Between a robot's forearm gear and its tilting tool frame sits this housing. Count from the wrist centre, x toward the tool, y along the tilt axis. At x = −323 it is screwed to the forearm gear (90 mm spigot, 12 M10 on 146 mm). At y = 50 it carries the tilt gear (190 mm spigot, eight M10 on 170 mm), and at y = −93 to −86 a bearing of 45 mm bore. An 8 mm pin clocks each gear, at z = −73 and at x = −85, and an 8 mm gauge pin at z = 99 passes into the forearm gear's case to set its zero. A 28 mm drive tube comes in along x and runs in a 47 mm bearing at x = −76; it turns the tilt gear through 79 mm mitre gears at the centre, in oil. A shaft inside it must be fitted from the front. Through 39 mm mitre gears that shaft drives a cross shaft, which leaves along −y through the middle of the 45 mm bearing; the housing carries it in two 28 mm bearings, at y = −58 to −50 and −86 to −78, with a 24 mm oil seal toward the gears. The tool frame tilts ±122.5°; its inner face turns at 104 mm radius, and its corners pass 62 mm from the x axis. The load bends the housing with up to 4.3 kNm. 30 a year.

The tilting frame leaves only 62 mm of radius for the neck, and 4.3 kNm has to pass through it. A neck about 110 mm thick with an 80 mm bore clears the corners by some 7 mm and is stressed to about 50 N/mm² at most. That would be a lot for cast aluminium under reversing load, and ductile iron takes it easily.

The head is a drum of at most 101 mm radius, inside the frame's 104. Its 130 mm room holds the mitre gears and opens toward the tilt gear, whose case closes it. On the other side a turned stub carries the 45 mm bearing. It is bored for the cross shaft's two bearings and seal, which leaves about 8 mm of wall under the 45 mm seat.

In front is a 62 mm bore, through which the inner shaft goes in; a pressed cap closes it. Filler and drain plugs sit on top and bottom of the head.

One core shapes neck and head together. Bearing seats and faces are bored from four sides.

The model, in build123d:

```python
"""Wrist housing."""

import math
from collections import namedtuple
from functools import cache
from build123d import *

FOREARM = 1420
GAUGE = 8
PITCH = {3: 0.5, 4: 0.7, 5: 0.8, 6: 1, 8: 1.25, 10: 1.5, 12: 1.75, 16: 2, 20: 2.5, 24: 3}
CIRCLIP = {10: (9.6, 1, 1.8), 12: (11.5, 1, 1.8), 17: (16.2, 1, 2.3), 35: (33, 1.5, 3.9), 21: (22, 1, 2.4), 28: (29.4, 1.2, 2.9)}  # DIN 471 and 472: groove, thickness, width
OIL_THREAD, TAPER_THREAD = (16, 1.5), (10, 1)  # DIN 908 and DIN 906
SNUG = 0.02
LEAD_IN = 0.5
STOCK, DRAFT, TOOLING_HOLE, DRILL_POINT = 4, 2, 6.6, 118
SLOPE = math.tan(math.radians(DRAFT))
Reducer = namedtuple("Reducer", "carrier case flange case_circle case_screws carrier_circle carrier_screws")
ARM_FRONT = 935
PLATE_T = 40
HOUSING_T = 55
A4_GEAR, A4_L = Reducer(176, 220, 220, 200, 12, 146, 12), 70
A5_GEAR = Reducer(148, 190, 190, 170, 8, 120, 8)
A5_L = 80
PLATE_X = ARM_FRONT - FOREARM
HOUSING_X = PLATE_X + PLATE_T
A4_X = HOUSING_X + HOUSING_T - 3
NECK_X = A4_X + A4_L
NECK_D, NECK_BORE, HEAD_R, HEAD_Y, HEAD_ROOM, A5_Y, CAP_D = 110, 80, 100, (-68, 56), 130, 50, 62
TUBE_BEARING_X = -76
CROSS_BEARINGS = (50, 78)
CROSS_SEAT, PINION_SEAT, TUBE_SEAT, TRUNNION_SEAT = (d - SNUG for d in (28, 35, 47, 58))  # press fits for bearings 6001, 6003, 6005 and 6809
CROSS_SEAL = (16, 24, 4)
SWING_Y = (-86, A5_Y + A5_L - 3)
WAYS = {"+X": (1, 0, 0), "-X": (-1, 0, 0), "+Y": (0, 1, 0), "-Y": (0, -1, 0), "+Z": (0, 0, 1), "-Z": (0, 0, -1)}
Holes = namedtuple("Holes", "way points d depth kind blind pitch", defaults=(None, False, None))
Seat = namedtuple("Seat", "way points d height bore boss mouth", defaults=(0, 0, 0))
Groove = namedtuple("Groove", "way points d width land")
Flat = namedtuple("Flat", "way points along length width height corner")


def facing(way, at=(0, 0, 0)):
    """A way is one of the six names, or a radial direction."""
    return Plane(origin=at, z_dir=WAYS.get(way, way), x_dir=(0, 0, 1) if way not in WAYS else (0, 1, 0) if "X" in way else (1, 0, 0))


def polar(r, angle):
    return r * math.cos(math.radians(angle)), r * math.sin(math.radians(angle))


def spread(axis, centre, offsets):
    """Points about a centre, in the plane across that axis."""
    x, y, z = centre
    return [{"X": (x, y + u, z + v), "Y": (x + u, y, z + v), "Z": (x + u, y + v, z)}[axis] for u, v in offsets]


def ring(axis, centre, d, count, start=0.0, skip=()):
    return spread(axis, centre, [polar(d / 2, (k + start) * 360 / count) for k in range(count) if k not in skip])


def row(count, pitch):
    return [(k - (count - 1) / 2) * pitch for k in range(count)]


def shifted(points, way, by):
    return [tuple(Vector(p) + Vector(WAYS.get(way, way)) * by) for p in points]


def fit(way, points, d, height, bore=0):
    """A seat with a lead-in, for a bearing, seal or spigot."""
    return Seat(way, points, d, height, bore, mouth=height)


def dowel_holes(way, d, *points):
    return Holes(way, list(points), d, d + 4, "ream", True)


def gauge_hole(way, point, through=0):
    return Holes(way, [point], GAUGE, through or GAUGE, "ream", not through)


def circlip_groove(d, way, point):
    groove, thickness, _ = CIRCLIP[d]
    return Groove(way, [point], groove, thickness + 0.1, d)


def pitch_of(holes):
    return holes.pitch or PITCH.get(holes.d, 0)


def drill_size(holes):
    return {"tap": round(holes.d - pitch_of(holes) + 0.01, 1), "ream": holes.d - 0.3, None: holes.d}[holes.kind]


def drill_depth(holes):
    """To the end of the full diameter."""
    return holes.depth + (2 * pitch_of(holes) if holes.kind == "tap" else 0)


def point_length(d):
    return d / 2 / math.tan(math.radians(DRILL_POINT / 2))


def turned(profile, on=Plane.XY):
    """A solid of revolution from (radius, height) corners; a third number rounds that corner."""
    return on * Solid.revolve(Plane.XZ * outline(profile), 360, Axis.Z)


def outline(points):
    face = Face(Wire.make_polygon([(p[0], p[1], 0) for p in points]))
    for p in points:
        if len(p) > 2:
            face = face.fillet_2d(p[2], [min(face.vertices(), key=lambda v: math.hypot(v.X - p[0], v.Y - p[1]))])
    return face


def prism(points, z0, z1, on=Plane.XY):
    return on * Solid.extrude(Pos(0, 0, z0) * outline(points), (0, 0, z1 - z0))


def oblong(w, h, r, x=0, y=0):
    return [(x + a * w / 2, y + b * h / 2, r) for a, b in ((-1, -1), (1, -1), (1, 1), (-1, 1))]


def drafted(w, h, r, length, on):
    """An oblong boss of that size at its tip, which grows by the draft toward the plane."""
    grow = length * SLOPE
    return Solid.make_loft([on * outline(oblong(w + 2 * grow, h + 2 * grow, r + grow)).outer_wire(), on.offset(length) * outline(oblong(w, h, r)).outer_wire()], True)


def remove(*solids):
    add(list(solids), mode=Mode.SUBTRACT)


def machine(*features):
    """Cuts holes, seats and flats from the part that is being built."""
    cutters = []
    for f in features:
        if isinstance(f, Flat):
            places = [Plane(origin=p, z_dir=WAYS[f.way], x_dir=WAYS[f.along]) for p in f.points]
            cutters += [prism(oblong(f.length, f.width, min(f.corner, f.width / 2 - 0.001)), 0, f.height, on) for on in places]
            continue
        if isinstance(f, Groove):
            clear = f.land / 2 + math.copysign(0.1, f.land - f.d)
            profile = [(f.d / 2, 0), (clear, 0), (clear, f.width), (f.d / 2, f.width)]
        elif isinstance(f, Seat):
            wall = lambda r, lead: [(r, 0), (r, f.mouth - LEAD_IN), (r + lead, f.mouth)] + [(r + lead, f.height)] * (f.height > f.mouth) if f.mouth and lead else [(r, 0), (r, f.height)]
            profile = wall(f.d / 2, 0 if f.boss else LEAD_IN) + wall(f.boss / 2, -LEAD_IN if f.boss else 0)[::-1]
        else:
            r, deep = drill_size(f) / 2, drill_depth(f)
            mouth = [(f.d / 2 + LEAD_IN, 0), (f.d / 2, -LEAD_IN)] if f.kind == "ream" else [(f.d / 2, 0)]
            tip = [(r, -f.depth)] * bool(f.kind) + [(r, -deep)] * (f.kind == "tap") + [(0, -deep - point_length(2 * r))]
            profile = [(0, 0), *mouth, (f.d / 2, -f.depth), *(tip if f.blind else [(0, -f.depth)])]
        cutter = turned(profile)
        cutters += [facing(f.way, p) * cutter for p in f.points]
    if cutters:
        remove(*cutters)


def oil_port(way, depth, *points, thread=OIL_THREAD):
    return Holes(way, list(points), thread[0], depth, "tap", thread == TAPER_THREAD, thread[1])


NECK_TAPS = Holes("-X", ring("X", (NECK_X, 0, 0), A4_GEAR.carrier_circle, A4_GEAR.carrier_screws, 0.5), 10, 18, "tap", True)
A5_CASE_TAPS = Holes("+Y", ring("Y", (0, A5_Y, 0), A5_GEAR.case_circle, A5_GEAR.case_screws, 0.5), 10, 21, "tap", True)
TRUNNION_D, TRUNNION_Y, NECK_PILOT, HEAD_FLOOR = 45, SWING_Y[0] - 7, 90, -44
NECK_DOWEL, A5_CASE_DOWEL = dowel_holes("-X", 8, (NECK_X, 0, -A4_GEAR.carrier_circle / 2)), dowel_holes("+Y", 8, (-A5_GEAR.case_circle / 2, A5_Y, 0))
A4_GAUGE_R = (A4_GEAR.carrier + A4_GEAR.case) / 4
CROSS_GROOVE = circlip_groove(28, "-Y", (0, -CROSS_BEARINGS[1] - 8, 0))
CAP_X = HEAD_R - 6
HEAD_OIL_TAPS = [oil_port(way, 10, *shifted([(0, 0, 0)], way, HEAD_R + 1), thread=TAPER_THREAD) for way in ("+Z", "-Z")]  # each gear room has a filler and a drain
WRIST_TOOLING = [Holes("-X", spread("X", (NECK_X - STOCK, 0, 0), [polar(80, angle) for angle in row(3, 30)]), TOOLING_HOLE, 40)]


def oil_ways(ports, depth):
    return [*ports, *[Holes(port.way, port.points, 8, depth) for port in ports]]


WRIST_CUTS = [Seat("+Y", [(0, A5_Y, 0)], A5_GEAR.case, 8, HEAD_ROOM - 6, mouth=HEAD_Y[1] - A5_Y),
              Seat("-Y", [(0, TRUNNION_Y, 0)], 70, STOCK + 1), Seat("-Y", [(0, SWING_Y[0], 0)], 90, 7, boss=TRUNNION_D, mouth=7), Seat("-Y", [(0, SWING_Y[0] + 2, 0)], 94, 2, boss=49),
              fit("-Y", [(0, -CROSS_BEARINGS[0], 0)], CROSS_SEAT, -CROSS_BEARINGS[0] - TRUNNION_Y), CROSS_GROOVE,
              Seat("-X", [(NECK_X, 0, 0)], A4_GEAR.case + 10, STOCK + 1, NECK_BORE - 6), fit("-X", [(NECK_X + 5, 0, 0)], NECK_PILOT, 5, NECK_BORE - 6),
              Seat("+X", [(CAP_X, 0, 0)], CAP_D + 18, 8, 44), fit("+X", [(50, 0, 0)], CAP_D, CAP_X - 50, 44), Seat("+X", [(TUBE_BEARING_X, 0, 0)], TUBE_SEAT, 22),
              Seat("+X", [(TUBE_BEARING_X + 10, 0, 0)], TUBE_SEAT + LEAD_IN, 12, TUBE_SEAT),  # a step leads the bearing in, where no chamfer mill reaches
              NECK_TAPS, NECK_DOWEL, A5_CASE_TAPS, A5_CASE_DOWEL, Holes("-Y", [(0, -CROSS_BEARINGS[0], 0)], CROSS_SEAL[1], 7, "ream"),
              gauge_hole("-X", (NECK_X, 0, A4_GAUGE_R), 16), *oil_ways(HEAD_OIL_TAPS, 38)]


@cache
def wrist_skin():
    near, far = HEAD_Y
    with BuildPart() as skin:
        add(turned([(0, NECK_X - STOCK), (A4_GEAR.carrier / 2, NECK_X - STOCK), (A4_GEAR.carrier / 2, NECK_X + 24, 6), (NECK_D / 2 + 2, NECK_X + 48, 25), (NECK_D / 2 - 2, -70), (0, -70)], facing("+X")))
        add(turned([(0, TRUNNION_Y - STOCK), (27, TRUNNION_Y - STOCK), (30, near - 8, 5), (HEAD_R - 4, near, 16), (HEAD_R + 1, 0), (HEAD_R - 1, far), (0, far)], facing("+Y")))
        add([drafted(18, 40, 3, 11, facing(way, (NECK_X + 5, 0, A4_GAUGE_R - 9))) for way in ("-Y", "+Y")])  # the ear for the gauge pin
        add(prism([(NECK_X - 2, -100), (NECK_X - STOCK + 0.1, 0), (NECK_X - 2, 100), (150, 100), (150, -100)], -150, 150), mode=Mode.INTERSECT)
    return skin.part


@cache
def wrist_rooms():
    with BuildPart() as room:
        add(turned([(0, HEAD_FLOOR), (HEAD_ROOM / 2, HEAD_FLOOR, 10), (HEAD_ROOM / 2, HEAD_Y[1] + 1), (0, HEAD_Y[1] + 1)], facing("+Y")))
        add(turned([(0, NECK_X - 10), (NECK_BORE / 2, NECK_X - 10), (NECK_BORE / 2, -115, 15), (19, -92, 5), (19, 0), (26, 0), (26, HEAD_R + 10), (0, HEAD_R + 10)], facing("+X")))
    return [room.part]


with BuildPart() as part:
    add(wrist_skin())
    remove(*wrist_rooms())
    machine(*WRIST_TOOLING, *WRIST_CUTS)

result = part.part
```
